This part joins a quadcopter's arm tube to its upright fold pivot, between two plates 21 mm apart. Distances run from the pivot, in mm.

- Pivot: fixed steel sleeve, 4.94 diameter. Washers leave 1.0 to 19.2 above the lower plate.
- Tube: 16 diameter, midway between the plates, from 11.5 outward, with 2.7 cross holes level at 18.
- A metal plug in the tube is tapped M2.5 at those holes. Its flange, 16 diameter and 14 across side flats, lies from 10.5 to 11.5 and must not turn.
- M2.5 x 6 screws, 4.5 heads; tips no nearer the tube's axis than 3.
- Motor leads leave the plug by an upright slot, 5.8 x 11, and must get past the pivot.
- A clip starts at 29.2.
- Thrust puts 26.5 N on the pivot; harder knocks should reach the plates. These have windows up to 6.4 beside the arm's line.
- Damp air; 4,000 a year.

A socket, a bearing and a lead exit in one piece, 4,000 times a year, point to moulding. Glass-filled PA6 holds its clamp in damp air.

The barrel is 20.7 mm across and ends at 28.5 mm, just short of the clip. Its 16.1 mm bore is slit lengthwise, 1.3 mm wide, so a screw from each side draws one half onto the tube. The heads sit in counterbores 9.3 mm from the axis, which stops the tips at 3.3 mm. A keyed seat 0.8 mm deep clocks the plug.

Behind the barrel, two ears and an 8 mm post form the lug. The leads pass on either side of the post through an opening 11 mm high. The pivot hole is reamed to 5 mm after moulding, because 0.06 mm of play is closer than I would ask of the mould.

Four lands at the corners stand 0.15 mm clear of the plates and take the hard knocks. Their flats begin 7.7 mm from the arm's line, outside the windows.

CAD program (CadQuery, mm):

```python
"""Root socket. Slit socket for the tube, with the pivot lug behind it; the motor leads leave on each side of the lug's post.

X runs from the pivot along the tube; Z = 0 is the tube's axis, 10.5 mm above the lower plate."""

import math
import cadquery as cq

GAP = 21  # clear height between the main plates
TUBE_D = 16
M25_CLEAR = 2.7
RIB_DRAFT = 1.5
WINDOW_DRAFT = 3
LEAD_IN = 0.3  # at both ends of the pivot hole
LUG_BORE = 5
WASHER_T = 1
WAVE_GAP = 0.8
SOCKET_D, SOCKET_END, SOCKET_END_CHAMFER, SOCKET_SLIT = 20.7, 28.5, 0.8, 1.3
SOCKET_BORE, SOCKET_LEAD_IN = TUBE_D + 0.1, 0.5  # before the cross screws draw the two halves onto the tube
SOCKET_BACK, SOCKET_RAKE, SOCKET_CONE, SOCKET_SHOULDER = 7.5, 0.4, 0.6, 10.5
SOCKET_HEIGHT = GAP - 0.3  # over the lands, with room for the moulding's scatter and the nylon's swelling
LAND_Y, LAND_WIDTH, LAND_END, LAND_CHAMFER = 8.5, 3, 27, 0.4
LUG_D, LUG_POST_D = 11, 8
LUG_BOTTOM, LUG_TOP = WASHER_T - GAP / 2, GAP / 2 - WAVE_GAP - WASHER_T
LEAD_WAY, LEAD_WAY_FLARE_Y = 11, 9  # height of the motor leads' way through plug and socket, and where its mouths widen
CROSS_X, CROSS_SEAT, CROSS_COUNTERBORE = 18, 9.3, 5  # a short cross screw from each side
PLUG_FLATS, KEY_PLAY, KEY_DEPTH = 14, 0.2, 0.8  # two flats on the flange clock it in the socket


def both_sides(points):
    """The left-hand points, each followed by its twin on the right."""
    return [(x, side * y) for x, y in points for side in ((1, -1) if y else (1,))]


def outline(left_half):
    """The corners of a symmetric outline, anticlockwise, from its left half listed tail first."""
    return [(x, -y) for x, y in left_half if y] + left_half[::-1]


pivot_bore = LUG_BORE

radius, seat, slope = SOCKET_D / 2, SOCKET_BORE / 2, math.tan(math.radians(WINDOW_DRAFT))
lead_way = (
    cq.Workplane("YZ")
    .polyline(outline([(-SOCKET_D, LEAD_WAY / 2 + SOCKET_D * slope), (0, LEAD_WAY / 2), (SOCKET_D, LEAD_WAY / 2 + SOCKET_D * slope)]))
    .close()
    .extrude(SOCKET_END, both=True)
    .intersect(
        cq.Workplane("XY")
        .polyline(outline([(-LUG_D, SOCKET_D), (SOCKET_SHOULDER + SOCKET_D - LEAD_WAY_FLARE_Y, SOCKET_D), (SOCKET_SHOULDER, LEAD_WAY_FLARE_Y)]))
        .close()
        .extrude(GAP, both=True)
    )
)

# Lands, chamfered to ride over the plates' edges
lands = (
    cq.Workplane("XY")
    .pushPoints(both_sides([((SOCKET_BACK + SOCKET_CONE + LAND_END) / 2, LAND_Y)]))
    .rect(LAND_END - SOCKET_BACK - SOCKET_CONE, LAND_WIDTH)
    .extrude(SOCKET_HEIGHT / 2, taper=RIB_DRAFT)
    .faces(">Z")
    .edges()
    .chamfer(LAND_CHAMFER)
    .mirror("XY", union=True)
)

# Barrel
barrel = (
    cq.Workplane("XY")
    .polyline([
        (SOCKET_BACK, 0), (SOCKET_END, 0), (SOCKET_END, radius - SOCKET_END_CHAMFER), (SOCKET_END - SOCKET_END_CHAMFER, radius),
        (SOCKET_BACK + SOCKET_RAKE + SOCKET_CONE, radius), (SOCKET_BACK + SOCKET_RAKE, radius - SOCKET_CONE),
    ])
    .close()
    .revolve(360, (0, 0, 0), (1, 0, 0))
)

# Lug: two ears and the post between them
lug = (
    cq.Workplane("XY", origin=(SOCKET_BACK / 2, 0, LUG_BOTTOM))
    .slot2D(SOCKET_BACK + LUG_D, LUG_D)
    .extrude(LUG_TOP - LUG_BOTTOM)
)
post = cq.Workplane("XY", origin=(0, 0, LUG_BOTTOM)).circle(LUG_POST_D / 2).extrude(LUG_TOP - LUG_BOTTOM)
socket = barrel.union(lands).union(lug).cut(lead_way).union(post)

# Seat for the 16 mm tube with its lead-in, and the keyed seat of the plug's flange
tube_seat = (
    cq.Workplane("XY")
    .polyline([
        (SOCKET_SHOULDER + KEY_DEPTH, 0), (SOCKET_END, 0), (SOCKET_END, seat + SOCKET_LEAD_IN),
        (SOCKET_END - SOCKET_LEAD_IN, seat), (SOCKET_SHOULDER + KEY_DEPTH, seat),
    ])
    .close()
    .revolve(360, (0, 0, 0), (1, 0, 0))
)
flange_seat = (
    cq.Workplane("YZ", origin=(SOCKET_SHOULDER, 0, 0))
    .circle(seat)
    .extrude(KEY_DEPTH)
    .intersect(
        cq.Workplane("YZ", origin=(SOCKET_SHOULDER, 0, 0))
        .rect(PLUG_FLATS + KEY_PLAY, SOCKET_D)
        .extrude(KEY_DEPTH)
    )
)
socket = socket.cut(tube_seat).cut(flange_seat)

# Slit, seats of the cross screws and pivot bore
slit = cq.Workplane("XY", origin=(SOCKET_SHOULDER, 0, 0)).box(SOCKET_END, SOCKET_SLIT, GAP, centered=(False, True, True))
screw_seat = (
    cq.Workplane("XZ", origin=(CROSS_X, -CROSS_SEAT, 0))
    .circle(CROSS_COUNTERBORE / 2)
    .extrude(radius)
)
screw_hole = cq.Workplane("XZ", origin=(CROSS_X, 0, 0)).circle(M25_CLEAR / 2).extrude(radius, both=True)
socket = socket.cut(slit).cut(screw_seat).cut(screw_seat.mirror("XZ")).cut(screw_hole)
for z, direction in ((LUG_TOP, 1), (LUG_BOTTOM, -1)):
    lug_face = cq.Workplane(cq.Plane(origin=(0, 0, z), xDir=(1, 0, 0), normal=(0, 0, direction)))
    socket = socket.copyWorkplane(lug_face).cskHole(pivot_bore, LUG_BORE + 2 * LEAD_IN, 90)

result = socket
```
